We need the bearing for each end of a model boat's stern tube; two a year. A 3.95 mm stainless shaft turns in it at 13,600 rpm, in grease and fresh water.

Take the tube's end face as datum. Inwards, the brass tube has a 6.00 mm seat, 15 mm deep; its outside is 7.94 mm. Outwards, a nylon thrust washer (9 mm outside, 4.3 mm bore) runs against the bearing, with its face 2 mm beyond the datum. It presses with up to about 11 N.

The tube slides through an 8 mm hole in the hull with both bearings fitted, so nothing may stand proud of its outside. The shaft must turn freely once the bearings are fixed.

Wet, greased and at 2.8 m/s on the journal (π × 3.95 mm × 227 rev/s), this suits phosphor bronze. It is turned, drilled and reamed in one chucking, so bore and outside run true to each other.

The tube's wall is only 0.97 mm at the seat. A press fit would strain it and close the bore, so the body is 5.97 mm: a slip fit, held by retaining compound that cures with the shaft in place. The 4.0 mm bore leaves 0.05 mm for grease.

The body is 14 mm long and stops 1 mm short of the seat's bottom, so the flange seats first. That flange is 2 mm thick, to meet the washer, and 7.7 mm across, inside the tube's 7.94. Thrust spreads over about 32 mm², or 0.34 MPa. A 0.3 mm chamfer leads the inner end in.

The model, in build123d:

```python
"""Shaft bush."""

from build123d import *

BUSH_D, BUSH_L, BUSH_PLAY = 6, 14, 0.03  # a slip fit for retaining compound, which leaves the thin tube unstressed
BUSH_FLANGE_D, BUSH_FLANGE = 7.7, 2
SHAFT_D = 4
LOW = (Align.CENTER, Align.CENTER, Align.MIN)
HIGH = (Align.CENTER, Align.CENTER, Align.MAX)

with BuildPart() as bush:
    Cylinder((BUSH_D - BUSH_PLAY) / 2, BUSH_L, align=LOW)
    chamfer(bush.edges().group_by(Axis.Z)[-1], 0.3)
    Cylinder(BUSH_FLANGE_D / 2, BUSH_FLANGE, align=HIGH)
    Hole(SHAFT_D / 2)

result = bush.part
```
